To slide a telescope's sunshade, the user needs something for the fingertips to catch near its rear end. The shade is a thin tube 38.9 mm across; taking its rear end as zero, a guide ring's flange, 39.6 mm across and 2 mm thick, sits directly behind, and the tube ahead is bare. Moving the shade takes about 12 N, up to 50 N when it is pushed against its stops, and the part must stay within 42 mm across so that it does not become the widest point. It is rubbed by fingers and pocket cloth, and 1,500 are needed a year.

A small ring soldered round the tube gives the grip. Its 39 mm bore leaves 0.05 mm all round for soft solder. At 2.1 mm long it has 257 mm² of joint, so a 50 N push makes only 0.2 MPa.

The outside is 40.8 mm. That stands 0.95 mm above the tube and 0.6 mm above the flange behind, enough for a fingertip, and stays inside 42 mm. Both outer edges are rounded to 0.7 mm so they do not catch cloth. The crown between them has fine straight knurling, 0.1 mm deep at a pitch of 0.8 mm, against slipping.

It is turned from thick C360 brass tube, which cuts and knurls cleanly.

CAD program (CadQuery, mm):

```python
"""Rear bead."""

import math
import cadquery as cq

KNURL_PITCH, KNURL_DEPTH = 0.8, 0.1
GAP = 0.1  # on the diameter: solder gap
SHADE_REAR_D = 38.9
REAR_BEAD_D, REAR_BEAD_H, REAR_BEAD_R = 40.8, 2.1, 0.7


def knurl(d, width):
    """Fine straight teeth round a rim."""
    teeth = round(math.pi * d / KNURL_PITCH)
    return (
        cq.Workplane("XY")
        .polarArray(d / 2, 180 / teeth, 360, teeth)
        .rect(KNURL_DEPTH * 2, KNURL_PITCH / 3)
        .extrude(width)
    )


d = REAR_BEAD_D
height = REAR_BEAD_H
edge_r = REAR_BEAD_R

ring = (
    cq.Workplane("XY")
    .circle(d / 2)
    .extrude(height)
    .edges("%CIRCLE")
    .fillet(edge_r)
    .faces(">Z")
    .workplane()
    .hole(SHADE_REAR_D + GAP)
)

result = ring.cut(knurl(d, height))
```
